Design the belly skin of a one-seat aircraft's cabin; 3 a year. It carries air loads only, at 90 km/h, and stands in showers.

Datum: the nose point. The seam with the canopy lies in a plane through it that rises 7.5° aft. Half widths there are 365, 515, 605, 622 and 611 at 250, 575, 1,000, 1,250 and 1,500 mm aft. The tail joins at 1,715.

Passing vertically through the skin, measured level from the datum:
- foot posts, 31.75 diameter, at ±235, 1,690 aft, each with a 3 mm lead 23 off its axis; cabin air also leaves here
- ducts, 44.45 diameter, at ±90 and ±313, 1,120 aft
- the beam of a laser rangefinder on the centre line, 1,498 aft, from a 22 mm snout that ends 460 below the datum

Two 50.8 mm arms leave through (±472, 600 aft, 243 down), along (±0.83, 0.40 forward, 0.40 down), each with twelve 4.8 mm screws on a 150 circle.

The air inlet at the nose is 110 wide, down to 40 below the seam. Equipment hangs to 485 below the datum; the ground is at 595.

The skin only has to hold its shape against ½ × 1.225 × 25² = 383 Pa, so I form it from polycarbonate, with a nominal wall of 1 mm. Three a year justify a forming plug and a drilling jig, but no hard mould.

The tub is formed keel up. Its sides lean in by 2.5° from the seam, so it lifts off the plug. The belly is a smooth, full curve that passes under the hanging equipment and stays about 40 mm off the ground.

Each arm gets a 54 mm hole, 1.6 mm clear all round, inside its ring of twelve 5.2 mm screw holes. The foot posts get 60 mm holes: the 14 mm gap passes the sensor's lead and lets the cabin air out. The ducts have 46 mm holes and the rangefinder 32 mm: its snout ends some 58 mm above the skin, and a hole 5 mm wider all round leaves the beam nearly 5° to spread. The nose notch is routed 110 wide and 40 deep, open to the seam, to match the inlet.

CAD program (FreeCAD, mm):

```python
"""Tub, on the seam plane's axes: the origin is the nose point, y runs aft along the seam (here called the sill), and z stands square to it, 7.5 degrees off plumb.

Arms, posts, ducts and sensor are entered on level axes, whose origin lies on the ground, 1000 aft of the nose point."""

import math
import FreeCAD as App
import Part
from FreeCAD import Vector

NOSE, SILL_RISE = (0, -1000, 595), 7.5
CABIN_ROWS = [  # station, half width, keel under the sill, crown over it
    (0, 17, 19, 20), (8, 70, 79, 84), (30, 133, 149, 160), (75, 207, 232, 250), (150, 288, 321, 364), (250, 365, 407, 474), (400, 447, 501, 594),
    (575, 515, 581, 697), (775, 568, 646, 785), (1000, 605, 693, 857), (1250, 622, 715, 913), (1500, 611, 703, 947), (1800, 548, 647, 954), (2170, 396, 518, 918)]
FULLNESS = (2.75, 3.45)  # under and over the sill; 2 is an ellipse
DRAFT, TUMBLEHOME = 2.5, 0.06  # both halves lean in from the sill, and the upper one narrows further
STRAKES = (-100, 60, 200, 380, 560, 740, 900, 1060, 1220, 1400, 1560, 1680, 2300)  # stations that divide the surface into fair patches
SKIN = 1
SEAM = 1
BAND = 1715
ARM_HOLE = 54
SENSOR_HOLE = 32
NOSE_NOTCH, POST_HOLE = (110, 40), 60  # the cabin's air comes in at the nose and leaves round the foot posts
COLLAR_DEPTH = 38
COLLAR_CIRCLE = 150
COLLAR_SCREWS = 12
FRONT_ROOT = Vector(472, -400, 352)
FRONT_SPLAY = 34
FRONT_DROOP = 45
FLOOR_Z = 258
RAIL_X = 235
FOOT_Y = 690
PACK_X = (90, -90, 313, -313)
VENT_Y = 120
VENT_D = 44.45
RANGEFINDER_Y = 498
Z = Vector(0, 0, 1)
SIDES = (1, -1)


def sin(degrees):
    return math.sin(math.radians(degrees))


def cos(degrees):
    return math.cos(math.radians(degrees))


def tan(degrees):
    return math.tan(math.radians(degrees))


def polar(radius, angle, z=0):
    return Vector(radius * cos(angle), radius * sin(angle), z)


def sided(v, side):
    return Vector(v.x * side, v.y, v.z)


def zone(x0, x1, y0, y1, z0, z1):
    return Part.makeBox(x1 - x0, y1 - y0, z1 - z0, Vector(x0, y0, z0))


SILL = App.Placement(Vector(*NOSE), App.Rotation(Vector(1, 0, 0), SILL_RISE))
TO_SILL = SILL.inverse()
FRONT_WAY = Vector(cos(FRONT_SPLAY), -sin(FRONT_SPLAY) * cos(FRONT_DROOP), -sin(FRONT_SPLAY) * sin(FRONT_DROOP))


def arch(station, half, high, steps=16):
    """Points and end tangents of half a section, from the left sill to the right; high is negative for the belly."""
    n = 2.1 + (FULLNESS[high > 0] - 2.1) * min(1, half / 450)
    points = []
    for k in range(steps + 1):
        c, s = cos(180 * k / steps), abs(round(sin(180 * k / steps), 9))
        r = (abs(c) ** n + s**n) ** (-1 / n)
        wide = half * (1 - TUMBLEHOME * (high > 0) * (s * r) ** 2) - tan(DRAFT) * abs(high) * s * r
        points.append(Vector(wide * c * r, station, high * s * r))
    return points, [Vector(-tan(DRAFT) * abs(high), 0, up * high) * (math.pi / steps) for up in SIDES]


def spline(points, tangents):
    """A cubic spline through points one unit of parameter apart, with end tangents of exactly the given length."""
    second = points[0] + tangents[0] * (1 / 3)
    last_but_one = points[-1] - tangents[1] * (1 / 3)
    poles = [p * 6 for p in points[1:-1]]
    poles[0] = poles[0] - second * 1.5
    poles[-1] = poles[-1] - last_but_one * 1.5
    count = len(poles)
    diagonal = [3.5] + [4.0] * (count - 2) + [3.5]
    for i in range(1, count):
        poles[i] = poles[i] - poles[i - 1] * (1 / diagonal[i - 1])
        diagonal[i] -= 1 / diagonal[i - 1]
    poles[-1] = poles[-1] * (1 / diagonal[-1])
    for i in reversed(range(count - 1)):
        poles[i] = (poles[i] - poles[i + 1]) * (1 / diagonal[i])
    curve = Part.BSplineCurve()
    curve.buildFromPolesMultsKnots(
        [points[0], second, *poles, last_but_one, points[-1]],
        [4] + [1] * count + [4],
        [float(k) for k in range(len(points))],
        False,
        3,
    )
    return curve.toShape()


def normal_at(face, p):
    u, v = face.Surface.parameter(p)
    return face.normalAt(u, v)


def sill_normal(face, p):
    n = normal_at(face, p)
    return Vector(n.x, n.y, 0).normalize()


def cabin(depth=0, outside=None):
    """The cabin's body, so far under the outer surface, whose belly and crown are given as outside."""
    hoops = []
    for station, half, keel, crown in CABIN_ROWS:
        edges = []
        for high in (-keel, crown):
            points, tangents = arch(station, half, high)
            if depth:
                normals = [normal_at(outside[high > 0], p) for p in points]
                for k in (0, -1):
                    normals[k] = sill_normal(outside[0], points[k])
                points = [p - n * depth for p, n in zip(points, normals)]
                if station in (CABIN_ROWS[0][0], CABIN_ROWS[-1][0]):
                    points = [Vector(p.x, station or depth, p.z) for p in points]
            edges.append(spline(points, tangents))
        hoops.append(Part.Wire(edges))
    return Part.makeLoft(hoops, True, False, False, 8)


def strakes(body):
    """The body's surface in patches, and its rear end."""
    nose, *halves, stern = sorted(body.Faces, key=lambda f: f.CenterOfMass.y)
    bays = [zone(-700, 700, a, b, -900, 1100) for a, b in zip(STRAKES, STRAKES[1:])]
    return [nose, *(patch.copy() for half in halves for bay in bays for patch in half.common(bay).Faces)], stern


CABIN = cabin()
BELLY, CROWN = sorted(sorted(CABIN.Faces, key=lambda f: f.CenterOfMass.y)[1:-1], key=lambda f: f.CenterOfMass.z)


def hull(thickness=SKIN):
    """One thickness of skin all round, from which the panels are cut."""
    outer, outer_end = strakes(CABIN)
    inner, inner_end = strakes(cabin(thickness, (BELLY, CROWN)))
    skin = Part.Compound([*outer, *inner, *outer_end.cut(inner_end).Faces])
    skin.sewShape()
    return Part.Solid(skin.Shells[0])


def on_skin(start, along):
    """Where a line from inside the cabin leaves the belly, and the normal there, both on the sill plane's axes."""
    start, along = TO_SILL.multVec(start), TO_SILL.Rotation.multVec(along)
    chord = Part.makeLine(start - along * 2000, start + along * 2000).common(CABIN)
    hit = max((v.Point for v in chord.Vertexes), key=lambda p: p.dot(along))
    return hit, normal_at(BELLY, hit)


def through_skin(start, along, d, reach=30):
    along_sill = TO_SILL.Rotation.multVec(along)
    return Part.makeCylinder(d / 2, 2 * reach, on_skin(start, along)[0] + along_sill * reach, -along_sill)


def stub_end(side):
    """The mouth of a front arm's socket; z points out along the arm."""
    root, out = sided(FRONT_ROOT, side), sided(FRONT_WAY, side)
    across = Z.cross(out).normalize()
    return App.Placement(root - out * COLLAR_DEPTH, App.Rotation(across, out.cross(across), out, "ZXY"))


def root_holes(side):
    mouth = stub_end(side)
    out = mouth.Rotation.multVec(Z)
    holes = [through_skin(mouth.Base, out, ARM_HOLE)]
    for k in range(COLLAR_SCREWS):
        p, n = on_skin(mouth.multVec(polar(COLLAR_CIRCLE / 2, 360 * (k + 0.5) / COLLAR_SCREWS)), out)
        holes.append(Part.makeCylinder(5.2 / 2, 8, p + n, -n))
    return holes


def tub_holes():
    legs = [through_skin(Vector(s * RAIL_X, FOOT_Y, FLOOR_Z), -Z, POST_HOLE) for s in SIDES]
    vents = [through_skin(Vector(x, VENT_Y, FLOOR_Z), -Z, math.ceil(VENT_D) + 1) for x in PACK_X]
    return [*root_holes(1), *root_holes(-1), *legs, *vents, through_skin(Vector(0, RANGEFINDER_Y, FLOOR_Z), -Z, SENSOR_HOLE)]


def nose_notch():
    y, r = 6, 18 / 2
    x = NOSE_NOTCH[0] / 2 - r
    outline = [
        Part.LineSegment(Vector(-x, y - r, 0), Vector(x, y - r, 0)),
        Part.Arc(Vector(x, y - r, 0), Vector(x + r, y, 0), Vector(x, y + r, 0)),
        Part.LineSegment(Vector(x, y + r, 0), Vector(-x, y + r, 0)),
        Part.Arc(Vector(-x, y + r, 0), Vector(-x - r, y, 0), Vector(-x, y - r, 0)),
    ]
    return Part.Face(Part.Wire([c.toShape() for c in outline])).extrude(Vector(0, 0, -NOSE_NOTCH[1]))


tub = hull().common(zone(-700, 700, -50, BAND - SEAM / 2, -900, -SEAM / 2))
tub = tub.cut(nose_notch())
tub = tub.cut(tub_holes())

result = tub
Part.show(result)
```
